A rod antenna stands on a rover and needs a holder. Two a year.

Heights are from the plate inside the body on which the holder stands. The plate has four M4 threads on a 34 mm circle, at 45° to the front. The antenna is 12 mm in diameter and 350 mm long, and its tip belongs at 454. From its lower end hangs a 3 mm lead with a plug, 17 mm long and 9.2 mm across its corners; a 6.4 mm boot covers the first 9 mm. The lead must come out inside the body, below the lid at 47, on the side toward the front. Above that the holder passes a rubber grommet of 21 mm bore in the lid, and a slot 24 mm wide in the solar deck.

Someone will knock the antenna's tip: allow 20 N in any direction. The upper part stands in sun and rain.

The tip at 454 puts the antenna's lower end at 104. A socket of 12.2 mm bore and 40 mm depth grips it there, which makes the sleeve 144 mm tall. Epoxy holds the rod.

The outside is 22 mm: the 21 mm grommet squeezes it tight, and the deck's slot clears it by 1 mm a side. Below the socket a 10 mm neck stops the rod but lets the plug through. The bore then widens to 16 mm, so the plug can turn toward a 12 mm port at height 22.

That port is the weak section of the tube. A knock gives 20 N x 432 mm = 8.6 N m there. With the hole on the tension side about 380 mm³ remain, so the stress is near 23 MPa, low for 6061-T6.

The foot is 44 mm across and 3.5 mm thick, with four 4.5 mm holes. The sleeve is turned from one bar and painted white.

The model, in OpenSCAD:

```openscad
// Mast sleeve. It stands on the plate at z = 0, with the front toward -y; KEEL_Z, SLEEVE_TOP and SLEEVE_PORT_Z are heights above the ground.

$fn = 96;
eps = 0.01;

SHEET = 1.21;
CLEAR_4 = 4.5;  // clearance hole
KEEL_Z = 187;
KEEL_T = 15;
KEEL_TOP = KEEL_Z + KEEL_T;
MAST_D = 12;
SLEEVE_D = 22;
SLEEVE_TOP = 422;
SLEEVE_SOCKET = 40;
// the way of the antenna's lead and its plug
SLEEVE_BORE = 16;
SLEEVE_NECK = 10;
SLEEVE_PORT_D = 12;
SLEEVE_PORT_Z = 300;
FOOT_D = 44;
FOOT_H = 3.5;
FOOT_PCD = 34;
BRIDGE_POST = [70, 8];
BRIDGE_T = 4.76;
BRIDGE_Z = KEEL_TOP + SHEET + BRIDGE_POST[0];
MAST_FOOT = BRIDGE_Z + BRIDGE_T;
SLEEVE_H = SLEEVE_TOP - MAST_FOOT;

SOCKET_Z = SLEEVE_H - SLEEVE_SOCKET;
SOCKET_R = MAST_D / 2 + 0.1;

// (radius, z) corners of the turned piece
SLEEVE_SECTION = [
    [SOCKET_R, SLEEVE_H - 0.5],
    [SOCKET_R + 0.5, SLEEVE_H],
    [SLEEVE_D / 2 - 1.5, SLEEVE_H],
    [SLEEVE_D / 2, SLEEVE_H - 1.5],
    [SLEEVE_D / 2, FOOT_H + 1.5],
    [SLEEVE_D / 2 + 1.5, FOOT_H],
    [FOOT_D / 2 - 0.5, FOOT_H],
    [FOOT_D / 2, FOOT_H - 0.5],
    [FOOT_D / 2, 0],
    [SLEEVE_BORE / 2, 0],
    [SLEEVE_BORE / 2, SOCKET_Z - 5],
    [SLEEVE_NECK / 2, SOCKET_Z - 5],
    [SLEEVE_NECK / 2, SOCKET_Z],
    [SOCKET_R, SOCKET_Z]
];

module sleeve_holes() {
    // foot screws
    for (angle = [45 : 90 : 315])
        rotate([0, 0, angle])
            translate([FOOT_PCD / 2, 0, -eps])
                cylinder(d = CLEAR_4, h = FOOT_H + 1 + eps);

    // port, through the front wall into the bore
    translate([0, -SLEEVE_D / 2 - eps, SLEEVE_PORT_Z - MAST_FOOT])
        rotate([-90, 0, 0])
            cylinder(d = SLEEVE_PORT_D, h = 7 + eps);
}

module sleeve() {
    difference() {
        rotate_extrude()
            polygon(SLEEVE_SECTION);
        sleeve_holes();
    }
}

sleeve();
```
